A lifting plate stands on the crown of an aluminium pressure hull, 324 mm across. It is held between two rails; yours is the starboard one.

Datum is the aftmost plate bolt, on the hull's top line. The plate is 12 mm thick and runs from 69 mm aft to 333 mm forward. Four M10 bolts cross it at 0, 100, 200 and 300 mm forward, 12 mm above the hull. At the same height, 145 mm aft, an M10 screw pin for a steadying line passes through your rail into a thread in the other. An M8 screw enters from above, 84 mm aft. The lower edge of an eye in the plate lies 28 mm above the hull, and must stay clear.

The lift is 600 kg, doubled for a snatch, and your side takes half: 5.9 kN upward. The rail lives in sea water. Ten a year.

The rail has to pass the lift from four bolts into the hull, so it is 6061-T6, which welds to it. It is sawn from flat bar, 14 × 23 mm and 495 mm long, and drilled in a jig after welding, so that heat can't shift the holes.

At 23 mm high it stays 5 mm below the eye. That leaves 5.5 mm of metal above each 11 mm bolt hole. If one bolt took all 5.9 kN, the shear there would be 5,900 / (2 × 5.5 × 14) = 38 MPa.

The lower outboard edge has a 6 mm bevel for the weld. The inboard side has none, so its face stays flat for the plate. So the weld is off to one side: at worst the bolts pull at the inboard face, 11 mm from the weld's middle. Over only the 300 mm between the outer bolts, the weld would see 5,900 / (300 × 6) = 3 MPa of pull and 5,900 × 11 / (300 × 6² / 6) = 36 MPa of bending. Together that is 39 MPa, and welded 6061 yields at about 110 MPa. A 1 mm bevel on the upper inboard edge leads the plate in.

The steadying pin's hole is plain, and the M8 hole is tapped 14 mm deep.

The model, in FreeCAD:

```python
"""Starboard lift rail. The origin is the middle of its section at its aft end, 160 mm aft of the aftmost plate bolt; Z points forward, Y up and X inboard."""

import FreeCAD as App
import Part
from FreeCAD import Vector

PITCH = {2: 0.4, 3: 0.5, 4: 0.7, 5: 0.8, 6: 1, 8: 1.25, 10: 1.5, 12: 1.75, 16: 2}
CLEARANCE = {2: 2.4, 3: 3.4, 4: 4.5, 5: 5.5, 6: 6.6, 8: 9, 10: 11, 12: 13.5, 16: 17.5}
X, Y, Z = Vector(1, 0, 0), Vector(0, 1, 0), Vector(0, 0, 1)


def hole(at, along, d, depth):
    """A drilled hole."""
    return Part.makeCylinder(d / 2, depth + 1, at - along, along)


def clear(at, along, m, depth):
    """A clearance hole for a screw of size m."""
    return hole(at, along, CLEARANCE[m], depth)


def tapped(at, along, m, thread):
    """A tapped hole, drilled three pitches deeper than its thread."""
    # threads are plain, at their major diameter
    lead = PITCH[m]
    drilled = hole(at, along, round(m - lead + 0.01, 1), thread + 3 * lead)
    return drilled.fuse(hole(at, along, m, thread))


HULL_D = 324
HULL_R = HULL_D / 2
UPPER_Z = 1525
RAIL_BEVEL = 6
HULL_TOP = UPPER_Z + HULL_R
LIFT_BOLT_XS = range(-200, 101, 100)
LIFT_BOLT_Z = HULL_TOP + 12
LIFT_RAIL = (-360, 135, 14, 23)
LIFT_KNOB_X = -345
LIFT_STUD_X = -284


def rail(w, h, length, holes, bevels):
    """bevels: the sizes at the (-X, -Y) and (X, Y) edges. The edge at -Y stands on the hull."""
    w, h = w / 2, h / 2
    low, high = bevels
    corners = [
        Vector(-w + low, -h, 0),
        Vector(w, -h, 0),
        Vector(w, h - high, 0),
        Vector(w - high, h, 0),
        Vector(-w, h, 0),
        Vector(-w, -h + low, 0),
    ]
    section = Part.Face(Part.makePolygon(corners + corners[:1]))
    return section.extrude(Z * length).cut(holes)


LIFT_RAIL_Y = LIFT_BOLT_Z - HULL_TOP - LIFT_RAIL[3] / 2
holes = [
    *(clear(Vector(LIFT_RAIL[2] / 2, LIFT_RAIL_Y, x - LIFT_RAIL[0]), -X, 10, LIFT_RAIL[2] + 5) for x in LIFT_BOLT_XS),
    clear(Vector(LIFT_RAIL[2] / 2, LIFT_RAIL_Y, LIFT_KNOB_X - LIFT_RAIL[0]), -X, 10, LIFT_RAIL[2] + 4),
    tapped(Vector(0, LIFT_RAIL[3] / 2, LIFT_STUD_X - LIFT_RAIL[0]), -Y, 8, 14),
]

result = rail(*LIFT_RAIL[2:], LIFT_RAIL[1] - LIFT_RAIL[0], holes, (RAIL_BEVEL, 1))
Part.show(result)
```
